Between a vacuum cleaner's motor housing and its removable dust bin sits a ring that closes the fan chamber, lets air into the fan and carries the bin. Heights are from the plane where ring and bin meet, on the common axis. Above, the housing has a bore of 102 mm and three posts at radius 41, ending at +12.5, for 2.9 mm tapping screws. Its rim, at +5.5, has two notches that face each other and that the ring must fill, 52.8 mm wide there and 39.6 mm at their top, +12.6. Both lie 8 mm off centre, away from the same post. Below, the bin's bore is 101 mm where the ring enters; four slots in it, 90 degrees apart, have level landings 11 mm long at -3.4. The filter's flange lies at -7.9, under a 3 mm foam ring that works at 2 mm. The fan's neck, radius 15 to 16.3, ends at -1.5, spins at 36,000 rpm and can shift 0.27 mm. A locking button with a flange 11.6 mm wide and 1.4 mm thick slides 2.4 mm inward in the ring. A push on the tool loads one landing with up to 50 N. Fingers must not reach the fan. 100,000 a year.

One ABS moulding does all these jobs, with a slide in the mould for each lug. Its floor lies at -5.9, 2 mm above the filter's flange, as the foam needs.

Four lugs, 10 mm long and 2.4 mm high, reach out to radius 51.8 under the landings. They are chamfered below, so about 1.7 mm of height is left at the root. There 50 N at 1.15 mm bends them with 57.5 / 4.8 = 12 MPa, which ABS carries easily.

The fan's neck runs in a groove from radius 14.6 to 16.7. About 0.4 mm on each side limits the leak and still exceeds the 0.27 mm shift. Three bars across the 26 mm inlet keep fingers out.

The button's box is 12 mm wide, and its flange has 3.8 mm of depth, which is its own 1.4 mm plus the travel, so the walls are the stops.

The screws go in from below through sunk wells, inside the foam ring. Four small crush ribs centre the collar in the housing, and so on the fan.

The part in FreeCAD (millimetres):

```python
"""Collar."""

import FreeCAD as App
import Part
from FreeCAD import Vector
from math import radians, tan

WALL = 2
DRAFT = 0.6
BAND_R = 53
BAND_Z = 5.5
TAB_Z, INDEX_X = 12.5, -7.5
COLLAR_TAB = [(-34.5, BAND_Z), (18, BAND_Z), (12, TAB_Z), (-27.5, TAB_Z)]
EYE_R = 13
NECK_R = 15
NECK_T = 1.3
EYE_GAP = 0.4
FLOOR_Z = -5.9
HEAD_SCREW_R = 41
COLLAR_POST_Z = 12.5
CLEAR_D = 3.2
WELL_D = 6.2
TOWER_D = 9
CUFF_R = 50
LUGS = 4
LUG_X = -34.8
LUG_L = 10
LUG_Z = -4.6
LUG_H = 2.4
LUG_R = 51.8
BUTTON_X = -7.5
BUTTON_W = 9
BUTTON_TRAVEL = 2.4
BUTTON_Y = 43.6
BUTTON_WALL = 1.4

UP = Vector(0, 0, 1)
DOWN = Vector(0, 0, -1)


def outline(w, h, z, r=0):
    """A rectangle about z, its corners rounded by r."""
    x, y = w / 2 - r, h / 2 - r
    corners = [Vector(x, y, z), Vector(-x, y, z), Vector(-x, -y, z), Vector(x, -y, z)]
    if not r:
        return Part.makePolygon(corners + corners[:1])
    arcs = [Part.makeCircle(r, c, UP, 90 * i, 90 * i + 90) for i, c in enumerate(corners)]
    edges = []
    for arc, following in zip(arcs, arcs[1:] + arcs[:1]):
        edges += [arc, Part.makeLine(arc.Vertexes[-1].Point, following.Vertexes[0].Point)]
    return Part.Wire(edges)


def pad(base, w, h, depth, draft=DRAFT, r=0):
    """A block that stands on base; it narrows by the draft as it goes, or widens if that is negative."""
    d = depth * tan(radians(draft))
    foot = outline(w, h, 0, r)
    end = outline(w - 2 * d, h - 2 * d, depth, max(r - d, 0.5) if r else 0)
    return Part.makeLoft([foot, end], True, True).translated(base)


def peg(base, way, d, length, draft=DRAFT):
    """A round post or hole of diameter d at its base."""
    end = d / 2 - length * tan(radians(draft))
    return Part.makeCone(d / 2, end, length, base, way)


def profile(corners):
    """A face through (x, z) corners, at y = 0."""
    points = [Vector(x, 0, z) for x, z in corners]
    return Part.Face(Part.makePolygon(points + points[:1]))


def turn(corners):
    """Revolves (r, z) about z."""
    return profile(corners).revolve(Vector(0, 0, 0), UP, 360)


def around(body, r, count, start=0):
    """Copies of a body, spaced evenly about z at radius r."""
    moved = body.translated(Vector(r, 0, 0))
    return [moved.rotated(Vector(0, 0, 0), UP, start + 360 * i / count) for i in range(count)]


COLLAR_ROOM = [(0, FLOOR_Z + WALL), (CUFF_R - WALL, FLOOR_Z + WALL), (CUFF_R - 1.9, 1), (BAND_R - 3.7, 3), (BAND_R - 3.6, 8), (BAND_R - 2.2, 8), (BAND_R - 2.1, 14), (0, 14)]

low, back, stop = LUG_Z - LUG_H / 2, BUTTON_Y - BUTTON_TRAVEL, BUTTON_Y + BUTTON_WALL

tabs = profile(COLLAR_TAB).translated(Vector(0, -60, 0)).extrude(Vector(0, 120, 0))
tabs = tabs.common(peg(Vector(0, 0, BAND_Z), UP, 2 * BAND_R - 0.2, 8))

lug = pad(Vector(0, 0, 0), LUG_L, LUG_H, 16, r=0.6)
lug = lug.rotated(Vector(0, 0, 0), Vector(1, 0, 0), 90).translated(Vector(LUG_X + LUG_L / 2, -32, LUG_Z))
lug = lug.common(turn([(0, low), (CUFF_R - 1.6, low), (LUG_R, low + 1.4), (LUG_R, 0), (0, 0)]))

# the bin button's
box = pad(Vector(BUTTON_X, (back - 1.8 + 52) / 2, FLOOR_Z + 1), 15.6, 52 - back + 1.8, 14.5)
box = box.common(peg(Vector(0, 0, FLOOR_Z + 1.5), UP, 2 * CUFF_R - 0.4, 20))

part = turn([(0, FLOOR_Z), (CUFF_R - 1.5, FLOOR_Z), (CUFF_R, FLOOR_Z + 1.5), (CUFF_R + 0.1, 0), (BAND_R, 0), (BAND_R - 0.1, BAND_Z), (BAND_R - 2.3, BAND_Z), (BAND_R - 2.3, 8), (0, 8)])
# crush ribs centre it on the fan
part = part.fuse(around(peg(Vector(0, 0, BAND_Z), UP, 0.7, 2.4, 2), BAND_R - 2.3, 4, 45))
part = part.fuse(tabs).fuse(around(lug, 0, LUGS))
part = part.fuse(pad(Vector(INDEX_X, -BAND_R + 1, 0), 2, 2, 7, r=0.5))
room = turn(COLLAR_ROOM)
rim = [e for e in room.Edges if e.Length > 100 and e.BoundBox.ZMax < FLOOR_Z + WALL + 0.1]
part = part.cut(room.makeFillet(1, rim))

part = part.fuse(box)
part = part.cut(pad(Vector(BUTTON_X, (back + stop) / 2, FLOOR_Z + WALL), 12, stop - back, 20, -0.5))
part = part.cut(pad(Vector(BUTTON_X, (stop - 1 + 60) / 2, FLOOR_Z + WALL), BUTTON_W + 0.2, 60 - stop + 1, 20, -0.5))

# the fan's inlet, its seal and its finger guard
part = part.fuse(peg(Vector(0, 0, FLOOR_Z + WALL), UP, 2 * (NECK_R + NECK_T + EYE_GAP + 1.5), 6.2))
part = part.cut(peg(Vector(0, 0, FLOOR_Z + WALL), UP, 2 * (NECK_R + NECK_T + EYE_GAP), 7, -DRAFT))
part = part.fuse(peg(Vector(0, 0, FLOOR_Z + WALL), UP, 2 * (NECK_R - EYE_GAP) + 0.1, 6.2))
part = part.cut(peg(Vector(0, 0, FLOOR_Z), UP, 2 * EYE_R, 9, -DRAFT))
bar = Part.makeBox(2 * EYE_R + 1, 1.5, WALL, Vector(-EYE_R - 0.5, -0.75, FLOOR_Z))
part = part.fuse(around(bar, 0, 3))

part = part.fuse(around(peg(Vector(0, 0, COLLAR_POST_Z), DOWN, TOWER_D, COLLAR_POST_Z - FLOOR_Z - 1, -DRAFT), HEAD_SCREW_R, 3))
part = part.cut(around(peg(Vector(0, 0, COLLAR_POST_Z - WALL), DOWN, WELL_D, 20, -DRAFT), HEAD_SCREW_R, 3))
part = part.cut(around(Part.makeCylinder(CLEAR_D / 2, WALL, Vector(0, 0, COLLAR_POST_Z - WALL)), HEAD_SCREW_R, 3))

result = part.removeSplitter()
Part.show(result)
```
